This lid keeps a toothed blade and two pawls in a cutter's head. Datum: the blade's pivot axis, on the seating face 0.16 mm above the rim; handles lie towards −x. The blade rises above that face inside 40.5 mm radius; its teeth end at 46.1 mm. M4 screws come from below at (−53.4, 49.3) and (−47.2, 39.6), reaching 1.8 mm above the face. A 5 mm hinge pin passes at (−52, 7.7), where a lever's ear swings up to 2.2 mm above the face. A release slide on top moves 3 mm at 146°, held by a headed stud at (−38.4, 36.2) and guided by 4 mm rivet heads at (−30.3, 44.3), its own, and (−46.3, 45.2), the lid's. Pawl pins of 2.5 mm come through at (−43.6, 28.3) and (−36.6, 40.9), the first, on the drive pawl, swinging back to (−45.3, 25.4) as the lever opens and lifting 2 mm off the blade, the second moving 2.4 mm at 114°. A lock wire enters at (−57.6, 28.2). 8,000 a year.

The lid is thin and flat apart from the lever's ear, so I press it from 2 mm C45 strip. A step 2.5 mm high clears the ear by 0.3 mm. Its wall leans 30° from upright. The inside bends have a radius of 1 mm, half the strip's thickness, which is about the least that C45 takes even when soft-annealed and bent across the grain; at 0.5 mm, a quarter of the thickness, it would be likely to crack. So the strip is bought soft-annealed, and the blank lies with its grain across the step's bends, within 15°.

The inner edge is an arc of 41 mm radius. It stays clear of the blade's raised middle and overlaps the rim by 5 mm, so the blade can't lift.

The screws are tapped straight into the strip, which saves nuts under the slide. They engage for only 1.8 mm, so the cover is hardened to 40 HRC, and that also protects its tracks from wear.

One slot takes the slide's rivet head with 0.1 mm at each side, and its ends stop the 3 mm travel. Two windows give the pawl pins room to work. The stud and the fixed rivet have holes countersunk from below, so their tails are riveted flush and clear the parts beneath.

The part in CadQuery (millimetres):

```python
"""Cover."""

from math import cos, radians, sin
import cadquery as cq


def polar(radius, angle, centre=(0, 0)):
    return (centre[0] + radius * cos(radians(angle)), centre[1] + radius * sin(radians(angle)))


def on(place, x=0, y=0):
    """A point of a piece, in the head's frame."""
    return (place * cq.Location((x, y, 0))).toTuple()[0][:2]


SHEET = 2
PLAY = 0.1
LOOSE = 0.2
FIT = 0.04
STEP_H = SHEET + 2 * LOOSE + PLAY
HINGE = (-52, 7.7)
PIN_D = 5
TIP_R = 46.1
HOLD_ANGLE = 114
HOLD = cq.Location((*polar(TIP_R, 136), 0), (0, 0, 1), HOLD_ANGLE)
HOLD_PIN = on(HOLD, 9.5, -0.5)
LIFT_PIN_D = 2.5
COVER = [(-58.9, 53.4, 1), (-62.4, 3.7, 1.5), (-52, 1.9, 10), (-44.8, 1.9, 2), (-38, 15, 10), (-23.6, 37.4, 8), (-23.4, 51, 11)]
STEP = [(-75, -15), (-25, -15), (-25, 7.3), (-54.5, 25, 6), (-75, 25.7)]
STEP_LEAN, STEP_R, COVER_R = 30, 1, 41  # the inside bends' radius is half of SHEET, as C45 may crack at less
COVER_SCREWS = [(-53.4, 49.3), (-47.2, 39.6)]
M4 = 4
LIFT_WINDOW = [(-40.8, 29.9, 1.5), (-44.5, 33.4, 1.5), (-49.5, 26.4, 1.5), (-45.2, 23.2, 1.5)]  # its inner edge stops the drive pawl
STUD = (-38.4, 36.2)
SLIDE_ANGLE = 146
SLIDE_TRAVEL = 3
HOLD_LIFT = SLIDE_TRAVEL * cos(radians(SLIDE_ANGLE - HOLD_ANGLE)) - PLAY
SLIDE_RIVET, COVER_RIVET = (-30.3, 44.3), (-46.3, 45.2)
RIVET_D = 2.5
RIVET_HEAD_D = 4
DIMPLE_D = 3.2
BAIL = (-57.6, 28.2)
BAIL_CLEAR_D = 3.6
STUD_TAIL_D = 3.5
STUD_DIMPLE_D = 4.7


def outline(corners):
    points = [c[:2] for c in corners]
    sketch = cq.Sketch().polygon(points + points[:1])
    for x, y, radius in (c for c in corners if len(c) == 3):
        sketch = sketch.reset().vertices(cq.selectors.NearestToPointSelector((x, y, 0))).fillet(radius)
    return sketch.reset()


def cover_form(level):
    """The block under the cover's lower (0) or upper (SHEET) face."""
    foot = 2 * level - SHEET  # the lower step starts inside the block, so that the sheet is as thick on the slope
    step = (
        cq.Workplane("XY", origin=(0, 0, foot))
        .placeSketch(outline(STEP))
        .extrude(level + STEP_H - foot, taper=STEP_LEAN)
    )
    form = cq.Workplane("XY", origin=(-45, 25, level - 5)).box(90, 110, 10).union(step)
    for z, radius in ((level, STEP_R + SHEET - level), (level + STEP_H, STEP_R + level)):
        form = form.edges(cq.selectors.BoxSelector((-70, 10, z - 0.01), (-30, 30, z + 0.01))).fillet(radius)
    return form


def cover_outline():
    return outline(COVER).circle(COVER_R, mode="s")


def track(start, angle, travel, d, side):
    """A slot in which a pin of diameter d travels from end to end, with play at each side."""
    return (
        cq.Workplane("XY", origin=(*polar(travel / 2, angle, start), 0))
        .slot2D(travel + d + FIT, d + 2 * side, angle)
        .extrude(SHEET)
    )


def cover_slots():
    """The track that guides and stops the slide's rivet, and the windows of the two lift pins."""
    return [track(SLIDE_RIVET, SLIDE_ANGLE, SLIDE_TRAVEL, RIVET_HEAD_D, PLAY),
            track(polar(-2 * LOOSE, HOLD_ANGLE, HOLD_PIN), HOLD_ANGLE, HOLD_LIFT + 3 * LOOSE, LIFT_PIN_D, LOOSE),
            cq.Workplane("XY").placeSketch(outline(LIFT_WINDOW)).extrude(SHEET)]


cover = (
    cq.Workplane("XY")
    .placeSketch(cover_outline())
    .extrude(SHEET + STEP_H)
    .intersect(cover_form(SHEET))
    .cut(cover_form(0))
)
for centres, d in [([HINGE], PIN_D + PLAY), (COVER_SCREWS, M4), ([BAIL], BAIL_CLEAR_D)]:
    cover = cover.cut(cq.Workplane("XY").pushPoints(centres).circle(d / 2).extrude(SHEET + STEP_H))
for centre, d, dimple in [(STUD, STUD_TAIL_D, STUD_DIMPLE_D), (COVER_RIVET, RIVET_D, DIMPLE_D)]:
    below = cq.Workplane(cq.Plane(origin=(*centre, 0), xDir=(1, 0, 0), normal=(0, 0, -1)))
    cover = cover.copyWorkplane(below).cskHole(d, dimple, 90)
for slot in cover_slots():
    cover = cover.cut(slot)

result = cover
```
